- Two earthed shutters, joined in one frame of about 10 kg, cover the live contact openings of a 10 kV cell. A lever at each side raises the frame by 290 through this peg.
- Datum: inner face of the frame's lug. The lug is 8 thick and has a 10 mm hole for the peg.
- The lever's toe, 6 thick, runs 18 to 24 outside the datum and can stray 1.2 each way. Its upper edge bears 5 below the peg's axis and slides 24 along the peg's underside. It must not slip off sideways.
- Room: a flange 12 to 14 out ends 9 behind the axis. From 27 out, a link passes 15 from the axis. The side sheet is 75 out.
- Load: 100 N upward, all on one peg if one lever leads.
- Indoors; 600 a year.

The toe only pushes up from below, so the peg needs a round shank to slide on and something to keep the toe under it.

- **Shank:** 10 across, to suit the lug's hole and the toe's edge. From the lug's outer face to the toe's middle is 13, so 100 N x 13 / 98 mm³ gives 13 N/mm².
- **Head:** 22 across and 3 thick, 27 from the datum. That is 3 beyond the toe, and still 1.8 when the toe strays. It reaches 6 below the shank, so the toe meets it instead of sliding off. The link, 15 from the axis, still clears it by 4. Its inner rim is chamfered by 1.
- **Making:** turned in one piece from S235 bar, which welds well to the lug. The plain end is chamfered to enter the hole and finishes flush with the lug's inner face. The peg is powder coated with the shutters.

CAD program (CadQuery, mm):

```python
"""Shutter peg."""

import cadquery as cq

PIN_D = 10
PEG_L = 27
PEG_HEAD = (22, 3)


def turned(corners):
    """A half section of corners (diameter, z), revolved about Z."""
    return (
        cq.Workplane("XZ")
        .polyline([(d / 2, z) for d, z in corners])
        .close()
        .revolve(360, (0, 0), (0, 1))
    )


head, thick = PEG_HEAD
result = turned([(0, 0), (PIN_D - 1, 0), (PIN_D, 0.5), (PIN_D, PEG_L), (head - 2, PEG_L), (head, PEG_L + 1), (head, PEG_L + thick), (0, PEG_L + thick)])
```
